A shock absorber on a housing's roof stops a swinging link. Your part holds the absorber's mount. Datum: the roof's top, at its outer edge; x inwards, z up, in mm.

The mount is a 47 square plate, 10 thick, with four M5 screws on a 37 square. The middle of its underside lies at x 8.8, z 49.3. It slopes at 38 degrees, rising outwards. The absorber's 27 body passes through it and on for 71 below, past the roof's edge. At the stop, the link's underside lies parallel to the slope, 51 above it.

The roof is 12 thick and has two M8 threads at x 53 and 77, in line with the mount's middle. The absorber takes up to 120 J in 16 mm of stroke. That is 7.5 kN on average and about a quarter more at its peak, so allow for 9.4 kN along its axis, down and outwards. It is struck every cycle, in spray. Yearly need: 200.

The 9.4 kN points down and outwards, past the edge of the roof, so the bracket wants to tip over its outer foot. A welded angle would flex at each blow. I mill it from one block of S235, which needs no weld and puts the slope and foot in true relation.

The force passes 36 mm from the foot's outer edge: 9.4 kN x 36 mm = 340 N m. The M8 screws stand 61 and 37 mm behind that edge, and the further one sees about 4.1 kN.

The foot is 75 mm long and 30 mm high, which keeps it about 15 mm under the link. Outside the foot the block is undercut, where it overhangs the roof's edge. A 28 mm hole lets the absorber's body through. The M5 holes are tapped for 8 mm. The inner two are drilled 22 mm deep; the outer two run out through the block's outer face about 12 mm down. The M8 heads are sunk 9 mm.

The part in OpenSCAD (millimetres):

```openscad
// Absorber bracket. Z counts from the roof's top, but X points outwards: the roof's outer edge lies at X 203.

$fn = 96;
eps = 0.01;

CORE_5 = 4.2;
CLEAR_8 = 9;
SINK_8 = 14;

function polar(centre, radius, angle) = centre + radius * [cos(angle), sin(angle)];

A = [-115, 481];
REAR_STOP = 38;
REAR_W = 45;
REAR_STRIKER_T = 6;
HOUSING_TOP = 580;
ABSORBER_D = 27;
COLLAR_L = 35;
MOUNT_T = 10;
MOUNT_W = 47;
UPPER_AT_LINK = 335;
UPPER_AT = polar(polar(A, UPPER_AT_LINK, REAR_STOP), REAR_W / 2 + REAR_STRIKER_T + COLLAR_L, REAR_STOP - 90);
UPPER_SCREWS = [for (u = [-18.5, 18.5], v = [-18.5, 18.5]) [u, v]];
BRACKET_X = [112, 216];
BRACKET_H = 30;
BRACKET_BEVEL = 4;
BRACKET_SCREW_XS = [126, 150];
CORNER_R = 10;

// The absorber's seat, in X and Z
BRACKET_SEAT = polar(UPPER_AT - [0, HOUSING_TOP], MOUNT_T, REAR_STOP - 90);
x = BRACKET_SEAT[0];
z = BRACKET_SEAT[1];
slope = tan(REAR_STOP);
tip = polar(BRACKET_SEAT, MOUNT_W / 2, REAR_STOP);


// Side view, with X and Z as its axes.
module profile() {
    // Rounds only the inner corner, where the seat meets the flange
    offset(r = -CORNER_R) offset(delta = CORNER_R)
        polygon([
            [BRACKET_X[0], 0],
            [BRACKET_X[1] - 29, 0],
            [BRACKET_X[1], 20],
            [BRACKET_X[1], tip[1] - (BRACKET_X[1] - tip[0]) / slope],
            tip,
            [x - (z - BRACKET_H) / slope, BRACKET_H],
            [BRACKET_X[0], BRACKET_H]
        ]);
}

// A hole down from Z 0, open at the top.
module drill(d, depth) {
    translate([0, 0, -depth])
        cylinder(d = d, h = depth + eps);
}

// A counterbored hole for a cap screw.
module sink(clear, head, through, depth) {
    drill(clear, through);
    drill(head, depth);
}

difference() {
    rotate([90, 0, 0])
        linear_extrude(MOUNT_W, center = true)
            profile();

    // Bevels on the flange's upright edges
    for (side = [-1, 1])
        translate([BRACKET_X[0], side * MOUNT_W / 2, -eps])
            rotate(45)
                linear_extrude(BRACKET_H + 2 * eps)
                    square(BRACKET_BEVEL * sqrt(2), center = true);

    // Absorber bore and its mount's screws, square to the seat
    translate([x, 0, z])
        rotate([0, -REAR_STOP, 0]) {
            drill(ABSORBER_D + 1, 64);
            for (p = UPPER_SCREWS)
                translate(p) {
                    drill(5, 8);
                    drill(CORE_5, 22);
                }
        }

    // Screws into the roof
    for (u = BRACKET_SCREW_XS)
        translate([u, 0, BRACKET_H])
            sink(CLEAR_8, SINK_8, BRACKET_H + eps, 9);
}
```
